Beakers stand on this plate in the water of a heated bath, up to 100 °C. The heater lies underneath, so warm water has to rise through the plate.

Datum is the plate's centre. It rests on two legs along its long edges, with outer faces 246 mm apart. Each has a top flange 14 mm wide with 3.2 mm holes for 3 mm rivets at x ±28 and ±84, 7 mm in from the outer face. At this height the tank measures 314 x 284 mm inside with R44 corners. A sensor just above the plate reaches in to 146 mm from the centre at one end, and the tray may shift by 3 mm, yet it must lift out freely.

Load is 50 N, spread out. We would like under 2 mm of sag; the heater's highest part is 8.4 mm below. Nearer still is a temperature probe, 6 mm below the plate, which reaches in to 121 mm from the centre at the sensor's end. The bath is already overweight. 3,000 a year.

Hot water and glassware ask for stainless 304. A turret punch makes the plate mostly with one repeated 10 mm tool and needs no die of its own.

At 280 x 246 mm with R40 corners it ends at 140 mm. Shifted by 3, it still passes the sensor at 146.

The 67 holes lie in two interleaved grids of 30 x 50 mm pitch. The outer rows end 4 mm short of the leg flanges, so none is blocked. Eight 3.2 mm holes take the rivets.

Sag is the weak point. A solid 1 mm sheet over 244 mm sags 2.0 mm under 50 N, and with the holes I estimate 2.7, which misses the 2 mm. It still clears the heater by over 5 mm and the temperature probe by about 3 mm. A 1.2 mm sheet would cure it for 0.1 kg more; I keep 1.0 for the mass.

The part in CadQuery (millimetres):

```python
"""Tray."""

import cadquery as cq

T = 1
TRAY_W, TRAY_D, TRAY_R = 280, 246, 40
TRAY_HOLE, TRAY_PITCH, TRAY_GRIDS = 10, (30, 50), ((7, 5), (8, 4))  # two grids, one inside the other
RIVET_HOLE, RIVET_EDGE, RIVET_X = 3.2, 7, (-84, -28, 28, 84)
RIVETS = [(x, s * (TRAY_D / 2 - RIVET_EDGE)) for s in (-1, 1) for x in RIVET_X]

tray = (
    cq.Workplane("XY")
    .box(TRAY_W, TRAY_D, T, centered=(True, True, False))
    .edges("|Z")
    .fillet(TRAY_R)
)
for count in TRAY_GRIDS:
    tray = (
        tray.faces(">Z")
        .workplane(origin=(0, 0, T))
        .rarray(*TRAY_PITCH, *count)
        .hole(TRAY_HOLE)
    )
tray = (
    tray.faces(">Z")
    .workplane(origin=(0, 0, T))
    .pushPoints(RIVETS)
    .hole(RIVET_HOLE)
)

result = tray
```
